Inside a lamp's head, light that leaves the LEDs sideways has to be turned forward onto a diffuser and kept off the grey shade around it. The LED board is a disc 75 mm across; from its front face, the diffuser's back is 16.4 mm ahead and measures 91.8 mm across. The shade's inner wall widens from 43.5 mm radius at the board to 47 mm at the diffuser. The diffuser also needs something to rest on along its edge, as nothing else holds it off the board. It gets warm there, and 1,000 are needed a year.

A plain cone does both jobs: it stands on the edge of the board and carries the diffuser on its wide end. Inside it opens from 71.6 mm to 90.4 mm across over 16.4 mm, a slope of about 30° that sends sideways light forward. The foot is 74.2 mm outside and so still rests wholly on the board. The top grows to 93 mm, which gives the diffuser's edge 0.7 mm to sit on and stays just inside the shade.

I mould it in white PC, which scatters light without paint or plating and stands the warmth near the LEDs. Measured level, the wall is 1.3 mm at both ends; square to the slope it grows from 1.1 mm at the foot to 1.6 mm just below the wide end. The cone is its own draft, so the mould parts at the wide end and needs no slides. A short, nearly straight band round that end gives it a firm edge.

The part in CadQuery (millimetres):

```python
"""Reflector. z runs forward from the axis on which the lamp's head nods; the board's front face, under the foot, is at z = 94.1."""

import math
import cadquery as cq

COLLAR_TOP = 58
SHADE_R = 36.5
MOUTH_R = 52.5
MOUTH_Z = 133
SHADE_T = 0.7
FACE_Z = 112
DIFFUSER_T = 1.5
SINK_TOP = 92
PAD_T = 0.5
REFLECTOR_R, REFLECTOR_T = 35.8, 1.3
BOARD_T = 1.6
LED_Z = SINK_TOP + PAD_T

FLARE = (MOUTH_R - SHADE_R) / (MOUTH_Z - COLLAR_TOP)


def shade_radius(z, inset=0):
    """The shade's cone at z, that far under its outer face."""
    return SHADE_R + FLARE * (z - COLLAR_TOP) - inset * math.hypot(1, FLARE)


def reflector_section():
    foot, top = LED_Z + BOARD_T, FACE_Z - DIFFUSER_T
    edge = shade_radius(top - REFLECTOR_T, SHADE_T + 0.2)
    inside = [(REFLECTOR_R, foot), (edge - REFLECTOR_T, top)]
    outside = [(edge, top), (edge - 0.05, top - 1), (REFLECTOR_R + REFLECTOR_T, foot)]
    return inside + outside


cone = (
    cq.Workplane("XZ")
    .polyline(reflector_section())
    .close()
    .revolve(360, (0, 0, 0), (0, 1, 0))
)

result = cone
```
